- The sliding lower part of a shower chair's leg, which sets the seat height.
- Datum: its lower end, which stands on a 28 mm washer in a rubber foot with a 27 mm free bore.
- It slides over a 25 mm frame tube. At the lowest setting that tube ends 64 mm up, and an 8 mm locking button stands out of it 105 mm up.
- Height range at least 110 mm, in steps of 30 mm or less; at least 50 mm of overlap at full height.
- A collar of 27.9 mm bore caps the top end. Two domed pips, 3.4 mm across and 0.7 mm high, stand inside it on opposite sides, 8 mm below the top of this part and square to the button.
- Load: 735 N along the leg, all through the button.
- Hot, soapy water. 240,000 a year.

Stock 6061-T6 tube of 28 x 1.2 mm fits both neighbours: its 25.6 mm bore clears the frame tube by 0.6 mm, and its outside stretches the foot by 1 mm. It is sawn to 257 mm, drilled and anodised.

Six 8.5 mm holes at 25 mm pitch start 105 mm up and give 125 mm of travel. They pierce one wall only, so the far side stays whole. The button presses on the edge of its hole with 735 / (8 x 1.2) = 77 MPa, well under the 240 MPa yield. At the last hole the frame tube is still 68 mm inside.

Two 3.5 mm holes, 8 mm below the top, take the collar's pips. They lie a quarter turn from the row, and all the holes are drilled in one jig.

CAD program (CadQuery, mm):

```python
"""Lower leg."""

import cadquery as cq

LEG_WALL = 1.2
LEG_D, LEG_START, LEG_L = 28, 12, 257
HOLE_D, HOLE_FIRST, HOLE_PITCH, HOLES = 8.5, 117, 25, 6
COLLAR_H = 18
COLLAR_LIP = 4
PIP_Z = 6
PIP_HOLE = 3.5
SNAP_Z = LEG_L + COLLAR_LIP - COLLAR_H + PIP_Z

leg = (
    cq.Workplane("XY")
    .circle(LEG_D / 2)
    .circle(LEG_D / 2 - LEG_WALL)
    .extrude(LEG_L)
)

snap_holes = (
    cq.Workplane("XZ", origin=(0, 0, SNAP_Z))
    .circle(PIP_HOLE / 2)
    .extrude(LEG_D, both=True)
)

side_holes = (
    cq.Workplane("YZ")
    .pushPoints([(0, HOLE_FIRST - LEG_START + k * HOLE_PITCH) for k in range(HOLES)])
    .circle(HOLE_D / 2)
    .extrude(LEG_D)
)

result = leg.cut(snap_holes).cut(side_holes)
```
